Close the top of the robot's rear upright, please, with something staff can pull off by hand to reach a stop button's nut and change the lamp lenses. Datum: the upright's top face, y from its flat side. The upright is an aluminium section 210 wide, 26 deep at its edges and 38 at the bowed middle, with 2.5 mm walls and hollow within x ±23. Screw ports of 6.8 mm run down it at x ±88, y 13; each has a 5 mm cross hole on its outer side, 13 mm down. Lenses in both edges end 0.5 mm below the top and must not slide out. It gets wiped, bumped and removed perhaps twice a year. Nothing stands above it. 1,000 a year, white like the rest.

It has to snap on, come off by hand and hide its fixing, which asks for springy hooks moulded in one piece with the cover. ABS bends enough and takes colour.

The cap follows the upright's outline, so its rim also blocks the lenses. Walls are 2 mm; the roof arches from 6 mm at the ends to 27 in the middle.

Two hooks, 2 thick and 3 wide, reach 16 mm down the screw ports. Their barbs catch the cross holes by 0.6 mm in the middle and, being 2.4 wide in a round port, by 0.82 at their corners. Bending 0.82 over 12 mm strains the root by 1.5 × 2 × 0.82 / 12² = 1.7%, fair for ABS that is seldom moved. The barb's upper side slopes at 45 degrees to the pull, so a firm one releases it without a tool.

Two ribs at x ±20 dip 2.5 mm between the upright's walls, with 0.4 of play a side, and keep the cap in line. Barbs are undercuts, so the mould has two slides.

CAD program (build123d, mm):

```python
"""Column cap."""

from functools import cache
from math import sqrt
from build123d import *

COLUMN_W = 210
COLUMN_EDGE = 26
COLUMN_DEEP = 38
COLUMN_R = 2.5
COLUMN_BOW = ((COLUMN_W / 2) ** 2 + (COLUMN_DEEP - COLUMN_EDGE) ** 2) / (2 * (COLUMN_DEEP - COLUMN_EDGE))
COLUMN_WALL = 2.5
END_PORT = (88, 13)
TOP_CAP_END, TOP_CAP_H, TOP_CAP_WALL, TOP_CAP_R, TOP_CAP_DRAFT = 6, 27, 2, 1.5, 0.4
CAP_COVE_R, CAP_CORNER_R, CAP_ROOT_R = TOP_CAP_WALL / 2, 1.5, TOP_CAP_WALL / 4  # inside: under the roof, between the walls, and round ribs and hooks
HOOK_X, HOOK_T, HOOK_W, HOOK_L, BARB, BARB_Z = END_PORT[0] + 2.7, 2, 3, 16, 1.3, -12  # it catches 0.6 in the middle, 0.82 at the barb's corners, and lets go over 45 degrees
CAP_RIBS = 40
CAP_RIB_T = 1.1
CAP_PLAY = 0.4
UNDER = (Align.CENTER, Align.CENTER, Align.MAX)


@cache
def column_outline(grow=0, corner=COLUMN_R):
    """A column's section without its grooves: flat toward the shelves at y = 0, bowed outside."""
    with BuildSketch() as outline:
        with Locations((0, -grow)):
            Rectangle(COLUMN_W + 2 * grow, 2 * COLUMN_DEEP, align=(Align.CENTER, Align.MIN))
        with Locations((0, COLUMN_DEEP - COLUMN_BOW)):
            Circle(COLUMN_BOW + grow, mode=Mode.INTERSECT)
        if corner + grow > 0:
            fillet(outline.vertices(), corner + grow)
    return outline.sketch


def sag(x):
    """How far a column's bowed face falls back from its crown."""
    return COLUMN_BOW - sqrt(COLUMN_BOW**2 - x**2)


def cap_body(wall=0):
    rise = TOP_CAP_H - TOP_CAP_END
    arch = ((COLUMN_W / 2) ** 2 + rise**2) / (2 * rise)
    corner = CAP_CORNER_R + wall if wall else COLUMN_R
    with BuildPart() as body:
        loft([column_outline(-wall, corner), Pos(0, 0, TOP_CAP_H + 1) * column_outline(-wall - TOP_CAP_DRAFT, corner)], ruled=True)
        with Locations((0, 0, TOP_CAP_H - arch)):
            Cylinder(arch - wall, 4 * COLUMN_DEEP, rotation=(90, 0, 0), mode=Mode.INTERSECT)
        fillet(body.faces().sort_by(Axis.Z)[-1].edges(), CAP_COVE_R if wall else TOP_CAP_R)
    return body.part


inner, tip, tongue = HOOK_X - HOOK_T, HOOK_X + BARB, COLUMN_DEEP - sag(CAP_RIBS / 2) - 2 * (COLUMN_WALL + CAP_PLAY)
with BuildPart() as cap:
    add(cap_body())
    add(cap_body(TOP_CAP_WALL), mode=Mode.SUBTRACT)
    with BuildPart():  # two hooks in the column's screw ports, two ribs between its walls
        with BuildSketch():
            with Locations((inner, END_PORT[1])):
                Rectangle(HOOK_T + BARB + 0.3, HOOK_W, align=(Align.MIN, Align.CENTER))
            with Locations((CAP_RIBS / 2, COLUMN_DEEP / 2)):
                Rectangle(CAP_RIB_T, COLUMN_DEEP)
        extrude(amount=TOP_CAP_H, taper=-0.6)
        add(cap_body(TOP_CAP_WALL / 4), mode=Mode.INTERSECT)
        with BuildSketch():
            with Locations((inner, END_PORT[1])):
                Rectangle(HOOK_T, HOOK_W, align=(Align.MIN, Align.CENTER))
        extrude(amount=-HOOK_L, taper=0.6)
        with BuildSketch(Plane.XZ.offset(-END_PORT[1])):
            Polygon((tip - 1.6, -HOOK_L), (tip, BARB_Z - 0.3), (tip, BARB_Z + 0.3), (tip - 1.6, BARB_Z + 1.9), align=None)
        extrude(amount=0.4 * HOOK_W, both=True)
        with Locations((CAP_RIBS / 2, COLUMN_WALL + CAP_PLAY + tongue / 2)):
            Box(CAP_RIB_T, tongue, 2.5, align=UNDER)
        mirror(about=Plane.YZ)
    inside = Compound(cap_body(TOP_CAP_WALL).faces().sort_by(Axis.Z)[1:])
    roots = [e for e in cap.edges(Select.NEW) if (e @ 0.5).Z > CAP_ROOT_R and inside.distance_to(e @ 0.5) < 0.01]
    fillet(roots, CAP_ROOT_R)

result = cap.part
```
